- Grip on the aft end of a 160 mm round battery pod, by which it is pulled out and carried. It also anchors the lever that shuts the pod in.
- Datum: centre of the pod's end face; distances aft and up.
- The end face has M5 threads 67 mm above and below the centre.
- The shut lever's crossbar is 25 mm thick and lies athwart, its axis 52 mm aft and 58 mm up. It needs nearly 1 mm of clearance.
- A 6 mm ball lock pin with 40 mm of grip runs through the bar, 25 degrees from level, its tip pointing forward and down. Its balls must open behind this part.
- Gloved fingers; 200 N of pull.
- Sea water, wet decks.
- 10 a year.

The hand and the lock pin both want the same bar of metal, so one flat piece serves both. It is milled from 16 mm thick 6061-T6 and anodised.

It stands 46 mm off the pod, with an opening 112 mm long and 29 mm deep for gloved fingers. The grip is 17 mm deep. With free ends, 200 N in its middle gives 5.6 N m on 744 mm³, or 7.5 MPa. With fixed ends, at most 2.8 N m meets about 215 mm³ at the pin hole: 13 MPa.

Square edges would cut into gloves and fingers at 200 N, so the outline's edges are rounded by 2 mm on both sides, all but those that lie on the pod. The stresses above allow for it; it raises them by less than a tenth.

Its upper aft corner is cut at 25 degrees from upright, square to the pin, and stops 0.95 mm short of the crossbar. The 6.2 mm pin hole runs from there into the finger opening. Bar, gap and metal add up to about 38 mm, within the pin's grip. The two M5 screws sit deep in 10 mm counterbores.

The model, in build123d:

```python
"""Handle. Its origin is the centre of the pod's end face; x points forward, so aft is negative, and y points up.
POD_END_X and BAR_X count from a point 576 mm ahead of that face."""

import math
from collections import namedtuple
from build123d import *

POD_END_X = -576
HANDLE_W = 16
HANDLE_HALF = 78
HANDLE_SCREW = 67
HANDLE_SEAT = 12
HANDLE_REACH = 46
HANDLE_ROOM = 29
HANDLE_EDGE = 2  # radius of the edges that a hand meets
SEAT_GAP = 0.95
BAR_X = -628
BAR_Z = 58
BAR_D = 25
LOCK_ANGLE = 25
LOCK_D = 6
LAMP_THREAD = 27
PITCH = {2.5: 0.45, 3: 0.5, 4: 0.7, 5: 0.8, 6: 1, 8: 1.25, 10: 1.5, 16: 2, 20: 2.5, LAMP_THREAD: 1}
CLEAR = {2.5: 2.9, 3: 3.4, 4: 4.5, 5: 5.5, 6: 6.6, 8: 9, 10: 11}
X = Vector(1, 0, 0)
SIDES = (1, -1)


def polar(r, angle, z=0):
    return Vector(r * math.cos(math.radians(angle)), r * math.sin(math.radians(angle)), z)


def rounded(points, radii):
    """A polygon with its corners rounded, by one radius or by one each."""
    with BuildSketch(mode=Mode.PRIVATE) as sketch:
        Polygon(*[tuple(p)[:2] for p in points], align=None)
        for point, radius in zip(points, radii if isinstance(radii, list) else [radii] * len(points)):
            if radius:
                fillet(sketch.vertices().sort_by_distance((*tuple(point)[:2], 0))[0], radius)
    face = sketch.face()
    return face if face.normal_at().Z > 0 else -face


def turned(*profile):
    """The solid that an outline of (radius, z) gives about the z axis."""
    return Solid.revolve(Plane.XZ * Face(Wire.make_polygon(profile)), 360, Axis.Z)


Bore = namedtuple("Bore", "at way d depth kind sink", defaults=("drill", 0))


def drilled_size(bore):
    """Diameter and depth of the drill that starts the hole."""
    if "tap" in bore.kind:
        return round(bore.d - PITCH[bore.d], 2), bore.depth + 3 * PITCH[bore.d]
    return (round(bore.d - 0.2, 1), bore.depth + (0.5 if bore.kind == "ream" else 1)) if "ream" in bore.kind else (bore.d, bore.depth)


def cutters(bores):
    solids = []
    for bore in bores:
        (core, deep), r = drilled_size(bore), bore.d / 2
        mouth = [(bore.sink / 2, -1), (bore.sink / 2, 0), (r, bore.sink / 2 - r)] if bore.sink else [(r, -1)]
        end = [(0, bore.depth)] if bore.kind == "flat" else [(core / 2, bore.depth)] * (core < bore.d) + [(core / 2, deep)] * (deep > bore.depth) + [(0, deep + 0.3 * core)]
        solids.append(Plane(bore.at, z_dir=bore.way) * turned((0, -1), *mouth, (r, bore.depth), *end))
    return solids


LOCK_WAY = polar(1, 180 - LOCK_ANGLE)  # in the plane of the handle and the lever: aft and up
BAR_SEAT = Vector(BAR_X - POD_END_X, BAR_Z) - LOCK_WAY * (BAR_D / 2 + SEAT_GAP)
HANDLE_SCREW_BORES = [b for s in SIDES for b in (Bore(Vector(-HANDLE_REACH, s * HANDLE_SCREW), X, 10, HANDLE_REACH - HANDLE_SEAT, "flat"), Bore(Vector(-HANDLE_REACH, s * HANDLE_SCREW), X, CLEAR[5], HANDLE_REACH))]
HANDLE_LOCK_BORE = Bore(BAR_SEAT, -LOCK_WAY, LOCK_D + 0.2, 18, sink=8.5)  # through to the finger room, where the pin's balls catch


def handle_outline():
    lean, room = math.tan(math.radians(LOCK_ANGLE)), HANDLE_SCREW - 11
    top, knee = BAR_SEAT.X + (HANDLE_HALF - BAR_SEAT.Y) * lean, BAR_SEAT.Y - (HANDLE_REACH + BAR_SEAT.X) / lean
    return rounded([(0, HANDLE_HALF), (top, HANDLE_HALF), (-HANDLE_REACH, knee), (-HANDLE_REACH, -knee), (top, -HANDLE_HALF), (0, -HANDLE_HALF), (0, -room), (-HANDLE_ROOM, -room), (-HANDLE_ROOM, room), (0, room)],
                   [0, 5, 10, 10, 5, 0, 0, 6, 6, 0])


with BuildPart() as part:
    extrude(handle_outline(), HANDLE_W / 2, both=True)
    fillet([e for e in part.edges() if abs(e.center().Z) > HANDLE_W / 2 - 1 and e.center().X < -1], HANDLE_EDGE)  # all but those on the pod's face
    add(cutters([*HANDLE_SCREW_BORES, HANDLE_LOCK_BORE]), mode=Mode.SUBTRACT)

result = part.part
```
